Inductive limit switches, with a range of 2 mm, sit flush in the flank of a linear axis and must notice when the carriage reaches either end of its stroke. The target to be designed hangs on the carriage's flank, which is in line with the axis's own, on two M3 threads 15 and 118 mm from the carriage's end; 1 mm shims go behind it, and the switches lie 50 mm below the threads. At one end of the stroke the switch's centre is 116 mm from the carriage's end, at the other 100 mm, and it has to stay covered for 10 mm of overrun inward from there. It moves at up to 5 m/s, and 300 are needed a year.

Inductive switches see steel best, so I cut the flag from 1.5 mm DC01 sheet and zinc it. It stays flat: the 1 mm shims already hold it off the flank, which puts it 1 mm from the switches, half their range.

A bar 10 mm wide joins the two screws. From it a tongue hangs down past the switch line, to 55 mm below the screws. It reaches from 100 to 116 mm, so one edge arrives at the switch exactly at each end of the stroke. Its 16 mm width then covers the 10 mm of overrun with 6 mm to spare.

The screws are 103 mm apart, which keeps the flag from turning on its fixings. The holes are 3.4 mm, and the corners are rounded to 2 mm for the hands that set the machine.

The part in build123d (millimetres):

```python
"""Flag."""

from collections import namedtuple
from build123d import *

SIDE_GROOVE_Z = 21.5
FLAG_HOLES, FLAG_Z = (15, 118), 71.5
FLAG_T = 1.5
FLAG_W = 10
FLAG_TONGUE, FLAG_TONGUE_AT = 16, 108  # its edge reaches a switch at the end of the stroke, and it covers the switch throughout the overrun
PITCH = {3: 0.5, 4: 0.7, 5: 0.8, 6: 1, 8: 1.25, 12: 1, 23: 1}
CLEARANCE = {3: 3.4, 4: 4.5, 5: 5.5, 6: 6.6, 8: 9}
DRILL_POINT = 0.3
DOWN = (0, 0, -1)
HoleSet = namedtuple("HoleSet", "name points way d depth kind through pilot seat sink")
HOLE_TABLE = []


def outline(points, plane=Plane.XY):
    with BuildSketch(plane, mode=Mode.PRIVATE) as sketch:
        add(Face(Wire.make_polygon(points if area_of(points) > 0 else points[::-1])))
    return sketch.sketch


def area_of(points):
    return sum(a[0] * b[1] - b[0] * a[1] for a, b in zip(points, points[1:] + points[:1])) / 2


def span(x0, x1, y0, y1):
    return [(x0, y0), (x1, y0), (x1, y1), (x0, y1)]


def turn(profile, mode=Mode.ADD):
    """Revolves (radius, z) points about Z."""
    revolve(outline(profile, Plane.XZ), Axis.Z, mode=mode)


def holes(name, points, way, d, depth, kind="drilled", through=False, pilot=None, seat=None, sink=None):
    """Holes from points along way. kind: drilled, flat, bored, reamed or tapped; pilot: depth of the drill ahead of a tap or reamer; seat: (diameter, depth) of a counterbore; sink: diameter of a countersink."""
    core = {"tapped": d - PITCH.get(d, 0), "reamed": d - 0.2}.get(kind, d)
    pilot = depth if through else pilot or depth + {"tapped": 3 * PITCH.get(d, 0), "reamed": 1}.get(kind, 0)
    HOLE_TABLE.append(HoleSet(name, [tuple(p) for p in points], way, d, depth, kind, through, pilot, seat, sink))
    mouth = [(seat[0] / 2, 0), (seat[0] / 2, -seat[1]), (d / 2, -seat[1])] if seat else [(sink / 2, 0), (d / 2, (d - sink) / 2)] if sink else [(d / 2, 0)]
    ahead = [(core / 2, -depth), (core / 2, -pilot)] if pilot > depth else []
    tip = 0 if through or kind in ("flat", "bored") else DRILL_POINT * core
    with BuildPart(mode=Mode.PRIVATE) as tool:
        turn([(0, 0), *mouth, (d / 2, -depth), *ahead, (0, -pilot - tip)])
    with Locations(*[Plane(p, z_dir=-Vector(way)).location for p in points]):
        add(tool.part, mode=Mode.SUBTRACT)


FLAG_BAR = (FLAG_HOLES[0] - FLAG_W / 2, FLAG_HOLES[1] + FLAG_W / 2)


def flag_outline():
    with BuildSketch(mode=Mode.PRIVATE) as flat:
        add(outline(span(*FLAG_BAR, -FLAG_W / 2, FLAG_W / 2)))
        add(outline(span(FLAG_TONGUE_AT - FLAG_TONGUE / 2, FLAG_TONGUE_AT + FLAG_TONGUE / 2, SIDE_GROOVE_Z - FLAG_Z - FLAG_W / 2, 0)))
        fillet(flat.vertices(), 2)
    return flat.sketch


with BuildPart() as flag:
    extrude(flag_outline(), FLAG_T)
    holes("screws", [(x, 0, FLAG_T) for x in FLAG_HOLES], DOWN, CLEARANCE[3], FLAG_T, through=True)

result = flag.part
```
